Ahead of the elevator on a small aircraft's tailplane, a spar has to close the thin-skinned box and keep its two skins apart; one goes into each of 60 aircraft a year. Taking the tail's centre line and the hinge axis as datum, there is 788 mm between the fins' spigots, the elevator's round nose has a radius of 6.5 mm and needs 1.2 mm of air, and the skins' inner faces are 13.6 mm apart at 7.7 mm ahead of the axis, closing slowly aft. Four ribs send hinge lugs through it, 2 mm thick and 6.4 mm high, at 136 and 270 mm either side of the middle and level with the axis, and the elevator's rod pulls on those hinges with up to 44 N.

The rod's pull goes into the ribs through their lugs, so this spar carries shear between the skins and little else. A flat strip of 2 mm plywood, laser-cut, is enough and can be bonded along both edges.

Its rear face stands 7.7 mm ahead of the hinge, which is the nose's 6.5 mm and the 1.2 mm of air. I take the height there, at the narrower side: 13.4 mm, with a bond line at each skin. The strip is 787.8 mm long, in one piece, so the box is closed from fin to fin without a joint.

The lugs pass through mortises 2.3 mm wide and 6.6 mm high. The extra width lets four ribs enter at once although their spacing varies a little. About 3.4 mm of wood stays above and below each mortise. I cut no lightening holes, as the strip is already narrow.

CAD program (FreeCAD, mm):

```python
"""Elevator spar, drawn flat: x along the hinge from the tail's centre line, y up from the hinge axis, z aft from the front face, which stands 9.7 ahead of the axis."""

import math
import FreeCAD as App
import Part
from FreeCAD import Vector

TAIL_SKIN = 0.5
THIN_PLY = 2
GLUE = 0.1  # bond line
ELEVATOR_CHORD = 52  # from the hinge
ELEVATOR_NOSE = 6.5  # its radius
ELEVATOR_LUGS = (-270, -136, 136, 270)  # along the hinge
ELEVATOR_LUG = THIN_PLY
LUG_RADIUS = 3.2
TAIL_CHORD = 197
TAIL_RUNOUT = 5
TAIL_HALF = 404
TAIL_CORNERS = [(1, 0), (0.6, 0.05), (0.2, 0.06)]  # the upper side, from the trailing edge
TAIL_RADIUS = 1200  # rounds the middle corner
FIN_SPIGOT = 10
IN_TAIL = TAIL_SKIN + GLUE


def tail_top(x, inset):
    """The height of the tail's upper arc at x, moved inwards by inset."""
    sharp = TAIL_CHORD + TAIL_RUNOUT
    a, b, c = [Vector(sharp * s, sharp * z, 0) for s, z in TAIL_CORNERS]
    way = (b - a).normalize()
    left = Vector(-way.y, way.x, 0)
    turn = way.getAngle(c - b)
    centre = b - way * (TAIL_RADIUS * math.tan(turn / 2)) + left * TAIL_RADIUS
    return centre.y + math.sqrt((TAIL_RADIUS - inset) ** 2 - (x - centre.x) ** 2)


def make_hinge_spar(lugs, lug, ends, heights):
    """The spar ahead of a control surface: x along the hinge, with a mortise for each lug; heights: bottom and top at both ends."""
    corners = [(ends[0], heights[0][0]), (ends[1], heights[1][0]), (ends[1], heights[1][1]), (ends[0], heights[0][1])]
    outline = Part.makePolygon([Vector(x, y, 0) for x, y in corners + corners[:1]])
    spar = Part.Face(outline).extrude(Vector(0, 0, lug))
    width, height = lug + 0.3, 2 * LUG_RADIUS + 2 * GLUE
    mortises = [Part.makeBox(width, height, lug + 2, Vector(s - width / 2, -height / 2, -1)) for s in lugs]
    return spar.cut(Part.makeCompound(mortises))


TAIL_INSIDE = TAIL_HALF - FIN_SPIGOT - GLUE  # half the room between the fins' spigots
ELEVATOR_SPAR_X = TAIL_CHORD - ELEVATOR_CHORD - ELEVATOR_NOSE - 1.2 - ELEVATOR_LUG  # the spar's front face

half = tail_top(ELEVATOR_SPAR_X + THIN_PLY, IN_TAIL)

result = make_hinge_spar(ELEVATOR_LUGS, ELEVATOR_LUG, (-TAIL_INSIDE, TAIL_INSIDE), [(-half, half)] * 2)
Part.show(result)
```
